We need a track for the lower rollers of a scissor lift, one for the front and one, mirrored in position, for the rear: 40,000 a year.

It sits on the inner face of a 25 mm high rail. The roller's axis is 11 mm above the rail's lower edge, and its tread is 12.6 mm across, running from 2.9 to 12.4 mm off the rail's face, with the edge next to the rail rounded to 1.5 mm. From the left foot, the axis travels between 46 and 197 mm. The roller presses down with up to 230 N, but the rear one can also pull up with 60 N and must not escape.

At the top of the rise the roller has to meet a rubber sleeve, 8 mm across and 12 mm long, on a 4 mm upright pin 207 mm from the foot. The lift's arm passes 28 mm from the rail. Paint adds up to 0.09 mm per face.

Since the roller can push both ways, the track is a channel with a lip above and below. It is 18 mm high in 2.5 mm sheet, which leaves 13 mm inside: 0.4 mm of play on the 12.6 mm tread, and still about 0.2 mm under the thickest paint. The lips are 16 mm deep, so they cover the whole tread and stay 12 mm clear of the arm.

The length is 200 mm, enough for the 151 mm of travel plus the stop. The 4 mm holes for the stop pin lie 93 mm from the middle, 11 mm off the rail. There is a pair at each end, although only one is used, so that the track cannot be welded on the wrong way round.

At 40,000 a year a progressive die pays. DC01 bends well and can be welded to the rail. The pin holes are plugged during coating.

The part in CadQuery (millimetres):

```python
"""Lower track. The rail's face is z = 0, and the lips reach away from it towards -z.
x runs to the right from the track's middle, 114 mm from the left foot; y = 0 is the height of the roller's axis."""

import cadquery as cq

PLATE_T, BEND_R = 2.5, 1.5
TRACK_L, TRACK_H, TRACK_LIP = 200, 18, 16
STOP_D, STOP_X, STOP_IN = 4, 93, 11  # holes at both ends of the lower track; the right one takes the stop pin
LIP_R = 1
SIDES = (-1, 1)


def channel(width, t, r, depth, length):
    base = cq.Workplane("XY", origin=(0, 0, -depth))
    outside = (
        base.box(length, width, depth, centered=(True, True, False))
        .edges("|X and >Z")
        .fillet(r + t)
    )
    inside = (
        base.box(length, width - 2 * t, depth - t, centered=(True, True, False))
        .edges("|X and >Z")
        .fillet(r)
    )
    return outside.cut(inside)


holes = (
    cq.Workplane("XZ")
    .pushPoints([(s * STOP_X, -STOP_IN) for s in SIDES])
    .circle(STOP_D / 2)
    .extrude(TRACK_H, both=True)
)

result = (
    channel(TRACK_H, PLATE_T, BEND_R, TRACK_LIP, TRACK_L)
    .edges("|Y and <Z")
    .fillet(LIP_R)
    .cut(holes)
)
```
